- Carries a gimbal's camera arm from the pan motor out to the arm's upright, behind the camera.
- Datum: the pan axis and the motor's end face.
- Motor: 34.5 mm across, with a 7.94 mm spigot 2 mm high and four M2 threads on a 12 mm circle, at 45° to the link. Screws are M2 × 5, and 3.1 mm of thread is available.
- Upright: stands on the link's far side from the motor, with a foot 21 mm wide and 4 mm thick, from 30 to 34 mm behind the axis. Two M2 threads in its end, 32 mm behind the axis and 7.5 mm to each side. Screws are M2 × 6.
- Three thin leads run along the middle and down through the spigot. They need tying with a 2.5 mm cable tie.
- Load: 3.2 N, acting as a 0.10 N m bending moment at the upright.
- 1,500 a year.

A flat strip does this job, routed from 6061 plate with no tooling. At 2 mm it ends flush with the motor's spigot, which lets the leads turn into the bore without a step, and leaves 3 mm of each M2 × 5 screw in the motor.

The link is 21 mm wide, like the upright's foot, and rounded about the motor axis. An 8 mm hole centres it on the spigot. Two windows 4.5 mm wide run from 10 to 28 mm behind the axis. Between them stays a 3 mm bar, which the cable tie goes round.

What is left across the windows is 12 mm of width. The 0.10 N m moment bends that at about 13 MPa and tilts the far end by less than 0.2°. It is the price of a thin link, but steady. The link is tumbled, so that its edges spare the leads, and anodised.

The part in CadQuery (millimetres):

```python
"""Yaw link."""

import cadquery as cq

M2_CLEAR = 2.2
MOTOR_BOLT_CIRCLE = 12
YAW_CAP_PILOT_D = 8
UPRIGHT_X = -30  # front face of the upright
LINK_W, CORNER_SCREW_Y = 21, 7.5
LINK_WINDOW_W = 4.5
LINK_BAR_W = 3
LINK_WINDOW_R = 2
YAW_LINK_T, YAW_LINK_WINDOW_X = 2, (-28, -10)
RING_T = 4
WINDOW_Y = (LINK_BAR_W + LINK_WINDOW_W) / 2


def twin_windows(start, end):
    """Two windows along x, with a bar between them for the cable tie."""
    return (
        cq.Workplane("XY")
        .pushPoints([((start + end) / 2, WINDOW_Y), ((start + end) / 2, -WINDOW_Y)])
        .rect(end - start, LINK_WINDOW_W)
        .extrude(YAW_LINK_T)
        .edges("|Z")
        .fillet(LINK_WINDOW_R)
    )


link = (
    cq.Workplane("XY")
    .moveTo(0, -LINK_W / 2)
    .threePointArc((LINK_W / 2, 0), (0, LINK_W / 2))
    .hLine(UPRIGHT_X - RING_T)
    .vLine(-LINK_W)
    .close()
    .extrude(YAW_LINK_T)
    .cut(twin_windows(*YAW_LINK_WINDOW_X))
)
link = (
    link.faces(">Z")
    .workplane(origin=(0, 0, 0))
    .hole(YAW_CAP_PILOT_D)
    .polarArray(MOTOR_BOLT_CIRCLE / 2, 45, 360, 4)
    .hole(M2_CLEAR)
    .pushPoints([(UPRIGHT_X - RING_T / 2, y) for y in (CORNER_SCREW_Y, -CORNER_SCREW_Y)])
    .hole(M2_CLEAR)
)

result = link
```
